Each vacuum interrupter's live stem is moved by an earthed mechanism. Design the insulating body between two given metal ends; 1500 a year.

Heights count from the lower end's shoulder, breaker open. That earthed end is 30.9 in diameter below 0, with a 12 mm neck to 12 and an 18 mm head to 19. The live stud is 20 in diameter from 50 to 82, with a 12 mm waist from 70 to 79.

An earthed cup, 48 in diameter, reaches -4 and rises 3.6 closer in use. A plastic collar round it, 54 in diameter, reaches 1; its flange lies at -13. Above 38 the pole leaves a bore of 77, with a roof at 94. The rod lifts 11.

Keep 125 mm of air and 240 of creepage for 12 kV, 75 kV impulse. It pushes with 2.0 kN; opening may jerk it with an estimated 20 kN.

Only 31 mm separates the two metal ends, yet the surface between them must be long. Epoxy cast round both ends by pressure gelation insulates and grips them in one step.

**Inside,** 75 kV across 31 mm is 2.4 kV/mm.

**Surface.** A 32 mm core carries a top disc, four sheds and a bell, all 72 in diameter, which leaves at least 2.5 to the pole's bore. The path over them is more than 300.

**Air.** The bell hangs 10 below the lower shoulder, outside the collar. From the stud a spark must go 26 across the disc, 89 down, 5 round the rim and 7 to the cup: 127. With a flat lowest shed it would be about 115.

**Strength.** The resin fills the waist and neck of the metal ends, so they lock by shape. At 20 kN the thinnest ring, round the stud (490 mm²), is pulled with 41 MPa, and the resin under the lower end's head (141 mm²) is pressed with 141 MPa. A pull test has to show whether it holds.

The top ends at 79 and rises to 90, 4 below the roof.

The part in FreeCAD (millimetres):

```python
"""Pull rod. Its lowest shed is a bell over the earthed cup, which leaves 125 of air from the stud.

z counts from the floor under the switchgear: the lower end's shoulder, the brief's 0, lies at z = 1002."""

import math
import FreeCAD as App
import Part
from FreeCAD import Vector

PITCH = {4: 0.7, 5: 0.8, 6: 1, 8: 1.25, 10: 1.5, 12: 1.75}
STEM_BOTTOM = 1085
WIPE_SHIM = (12, 18, 1)
ROD_SHED_R = 36
ROD_FOOT_Z = (976, 1002)
ROD_BELL_Z = 992
WIPE_SPRING = (18, 30, 48)


def joined(turns):
    """A face through corners (one point) and arcs (three points), with straight lines between them."""
    edges = []
    for this, following in zip(turns, turns[1:] + turns[:1]):
        if len(this) == 3:
            edges.append(Part.Arc(*this).toShape())
        if (this[-1] - following[0]).Length > 1e-6:
            edges.append(Part.LineSegment(this[-1], following[0]).toShape())
    return Part.Face(Part.Wire(edges))


def outline(corners):
    """A polygon of corners (radius, z) or (radius, z, fillet radius), in the XZ plane."""
    points = [Vector(corner[0], 0, corner[1]) for corner in corners]
    turns = []
    for k, corner in enumerate(corners):
        here = points[k]
        if len(corner) == 2:
            turns.append([here])
            continue
        back = (points[k - 1] - here).normalize()
        ahead = (points[(k + 1) % len(points)] - here).normalize()
        half = math.acos(back.dot(ahead)) / 2
        reach, crown = corner[2] / math.tan(half), corner[2] / math.sin(half) - corner[2]
        turns.append([here + back * reach, here + (back + ahead).normalize() * crown, here + ahead * reach])
    return joined(turns)


def stud_profile(d, seat, tip):
    """The profile of a threaded end, from the axis at its chamfered tip to its shoulder."""
    pitch, way = PITCH[d], math.copysign(1, tip - seat)
    root, neck = d / 2 - 0.7 * pitch, seat + way * 2 * pitch
    return [(0, tip), (root, tip), (d / 2, tip - way * 0.7 * pitch), (d / 2, neck), (root, neck), (root, seat)]


def turned(profile):
    """Revolves a profile of (radius, z) about the Z axis."""
    return outline(profile).revolve(Vector(0, 0, 0), Vector(0, 0, 1), 360)


def sheds(core, rim, levels):
    return [corner for z in levels for corner in ((core, z - 4), (rim, z - 1.5), (rim, z + 1.5), (core, z + 4))]


def pull_rod_stud():
    """The live stud. A shim of 1 mm lies between its shoulder and the interrupter's stem."""
    z = STEM_BOTTOM - WIPE_SHIM[2]
    return turned([(0, z - 32), (10, z - 32, 4), (10, z - 12), (6, z - 12), (6, z - 3), (10, z - 3), (10, z),
                   *stud_profile(12, z, z + 18)[::-1]])


def pull_rod_foot():
    (bottom, z), r = ROD_FOOT_Z, WIPE_SPRING[1] / 2 + 0.45
    return turned([(0, bottom), (r, bottom, 1), (r, z), (6, z), (6, z + 12), (9, z + 12), (9, z + 19, 3), (0, z + 19)])


bottom, top, neck, r = ROD_FOOT_Z[1], STEM_BOTTOM - WIPE_SHIM[2] - 3, WIPE_SPRING[1] / 2 + 0.45, ROD_SHED_R
bell = [(neck, bottom), (neck, bottom + 5), (r - 6, bottom + 5, 2), (r - 5, ROD_BELL_Z, 1), (r, ROD_BELL_Z, 1), (r, bottom + 9, 2), (16, bottom + 11)]
part = turned([(0, bottom), *bell, *sheds(16, r, range(1022, 1065, 14)), (16, top - 6), (r, top - 4, 1), (r, top, 1), (0, top)])
part = part.cut(pull_rod_stud())
part = part.cut(pull_rod_foot())

result = part.removeSplitter()
Part.show(result)
```
